The drawer of a bedside table closes flush in an opening 352 mm wide and 152 mm high, with an even gap of 1.5 mm, and its front piece takes the user's pull of up to 200 N. With the opening's lower edge as datum, the drawer's sides, 12 mm thick with outer faces 349 mm apart, start at 1 mm, and its 6 mm bottom lies at 10 mm; the handle, 36 mm high, has M4 threads 11 mm deep at 64 mm centres, 7 mm above its lower edge. No joint may show on the face, humidity goes from 35% to 65%, and 3,000 are made a year.

Plywood keeps the gap even: solid pine of this height could swell 1.7 mm, more than the gap itself. The piece is 349 x 149 x 18 mm.

Each end has six dovetail sockets cut from behind, 10 mm deep, which leave 8 mm of unbroken face. They are 14 mm wide at the bottom and 11.2 mm at the mouth, so a pull on the handle locks the joint and doesn't rely on glue alone. Their inner ends are round, as the cutter leaves them. A groove 5 mm deep takes the bottom and runs out through the lowest sockets, where the sides hide it.

Two 4.5 mm holes at 64 mm centres put the handle at mid-height. With 18 mm of wood, a standard 25 mm screw enters its thread by 7 mm. The face's edges are rounded 1.5 mm, and the front is painted.

The model, in CadQuery:

```python
"""Drawer front. Its face is at y = 0; z = 0 is the underside of the drawer's sides, 1 mm above the opening's lower edge."""

import cadquery as cq

HEIGHT = 564
BASE_W = 462
LEG = 55
EASE = 1.5
PANEL_H = 208
RAIL_H = 28
TOP_T = 36
GAP = 1.5
PROUD = 1  # runners and wear strips carry the drawer so far above the painted rail
FRONT_T, SIDE_T, BOTTOM_T, GROOVE_DEPTH = 18, 12, 6, 5
TAILS, TAIL_PITCH, TAIL_L, TAIL_ANGLE, SOCKET_W = 6, 25, 10, 8, 14  # half-blind dovetails
FLANGE_H = 36
PULL_CENTRES = 64
BOSS_Y = 7
PLAY = 0.5  # for the drawer bottom in its grooves
CLEAR_D = 4.5
CROSS_SPAN = BASE_W - 2 * LEG
TOP_Z = HEIGHT - TOP_T
PANEL_Z, UPPER_RAIL_Z = TOP_Z - PANEL_H, TOP_Z - RAIL_H
LEDGE_H = RAIL_H + PROUD
DRAWER_Z, DRAWER_W = PANEL_Z + LEDGE_H, CROSS_SPAN - 2 * GAP
DRAWER_H, FRONT_LIFT = UPPER_RAIL_Z - GAP - DRAWER_Z, GAP - PROUD
TAIL_Y = SIDE_T - SOCKET_W / 2
TAIL_Z = [DRAWER_H / 2 + (i - (TAILS - 1) / 2) * TAIL_PITCH for i in range(TAILS)]
GROOVE_W = BOTTOM_T + PLAY
PULL_Z = (DRAWER_H - FLANGE_H) / 2
BOTH = (-1, 1)

board = (
    cq.Workplane("XY", origin=(0, 0, FRONT_LIFT))
    .box(DRAWER_W, FRONT_T, DRAWER_H - FRONT_LIFT, centered=(True, False, False))
    .faces("<Y")
    .edges()
    .fillet(EASE)
)

sockets = (
    cq.Workplane("ZX", origin=(0, FRONT_T - TAIL_L, 0))
    .pushPoints([(z, s * DRAWER_W / 2) for z in TAIL_Z for s in BOTH])
    .slot2D(2 * TAIL_Y + SOCKET_W, SOCKET_W, 90)
    .extrude(TAIL_L, taper=TAIL_ANGLE)
)

bottom_groove = cq.Workplane("XY", origin=(0, FRONT_T, TAIL_Z[0])).box(DRAWER_W, 2 * GROOVE_DEPTH, GROOVE_W)

pull_holes = (
    cq.Workplane("XZ")
    .pushPoints([(s * PULL_CENTRES / 2, PULL_Z + BOSS_Y) for s in BOTH])
    .circle(CLEAR_D / 2)
    .extrude(-FRONT_T)
)

result = board.cut(sockets).cut(bottom_groove).cut(pull_holes)
```
